At each end of a delivery robot's two chassis walls, a gap has to be closed so that wheel spray can't reach the electronics; that makes 800 seals a year. Measured from the wall's lower end corner, an end cover stands 2 mm beyond the wall up to a height of 111, and above that a deck's nose stands 4 mm beyond, curving at 23 mm inside radius into the deck's underside at 136, while the cover's foot, which a bend of 2 mm inside radius joins to it, lies level with the wall's lower edge. There the wall turns into the chassis floor, away from the seal's side, with a 6 mm outside radius. The wall's own upper corner is rounded by 20 mm up to 129, and above that the wall ends 22 mm back; cover and deck are fitted after the seal and come off for service.

The gap has a stepped, curved outline but constant depth, so a flat piece of self-adhesive foam, cut on a steel-rule die, fills it without a moulding tool.

It sticks to the wall's side with a 6 mm lap along the straight end. Higher up, the inner edge slants back to 22 mm from the wall's end, to cover the rounded corner. The outer edge is drawn 1 mm into cover, nose, deck and foot, so that each squeezes it when fitted. It follows their step at 111 mm, and its 24 mm radius follows the nose. The foam is 6 mm thick, which gives the squeezed edge some width to seal on.

The weak spot is the top of the inner edge, where the seal meets the wall's end only line to line.

At the foot the foam alone would leak: over the lowest 6 mm the wall curves away from the flat foam, and an open corner of 7.7 mm² between foam, bend and cover's foot would lead spray past the wall's end. So a 4 mm bead of soft butyl sealant (12.6 mm²) is pressed into that corner, along the whole 6 mm lap, before the cover is fitted, and the cover's foot presses it flat. Butyl sticks to the foot and tears when the cover comes off for service, so the old bead must then be wiped away and a new one laid before the cover goes back.

The model, in build123d:

```python
"""Well seal. Stuck on the end of a tray wall, it shuts the bay off from the spray in the suspension well.

It is drawn flat: x is the distance from the chassis' middle toward its end (y on the robot), y the height over the floor (z on the robot), and z runs through the foam. The wall's lower end corner lies at x = 309, y = 52.
A 4 mm bead of butyl, not drawn, fills the corner between the foam, the wall's bend and the cover's foot.
"""

from build123d import *

Z = Vector(0, 0, 1)
THIN = 2
CHASSIS_L = 630
CHASSIS_Z = 50
DECK_Z = 190
NOSE_R, SKIRT_Z = 25, 151
COVER_TOP = 163  # an end cover drops out from behind the deck's skirt
RELIEF = 2
COVER_Y = CHASSIS_L / 2 - THIN
TRAY_CORNER_R = 20
TRAY_Z = CHASSIS_Z + THIN
TRAY_TOP = DECK_Z - THIN
TRAY_END = COVER_Y - 2 * THIN
WELL_SEAL_T, WELL_SEAL_LAP, WELL_SEAL_SQUEEZE = 6, 6, 1


def well_seal_outline():
    """Corners as (y, z, radius): the outer edge is drawn into the end cover and the deck's nose, which squeeze it."""
    inner, back, foot = TRAY_END - WELL_SEAL_LAP, TRAY_END - TRAY_CORNER_R - RELIEF, TRAY_Z - WELL_SEAL_SQUEEZE
    cover, nose, top = (face + WELL_SEAL_SQUEEZE for face in (COVER_Y - THIN, COVER_Y, TRAY_TOP))
    return [(inner, foot, 0), (cover, foot, 3), (cover, COVER_TOP, 0), (nose, COVER_TOP, 0), (nose, top, NOSE_R - THIN + WELL_SEAL_SQUEEZE), (back, top, 0), (back, SKIRT_Z + inner - back, 0), (inner, SKIRT_Z, 0)]


outline = well_seal_outline()
thickness = WELL_SEAL_T

with BuildPart() as piece:
    with BuildSketch() as sketch:
        with BuildLine():
            Polyline(*[corner[:2] for corner in outline], close=True)
        make_face()
        for x, y, radius in outline:
            if radius:
                fillet(sketch.vertices().sort_by_distance((x, y, 0))[0], radius)
    extrude(amount=thickness, dir=Z)

result = piece.part
```
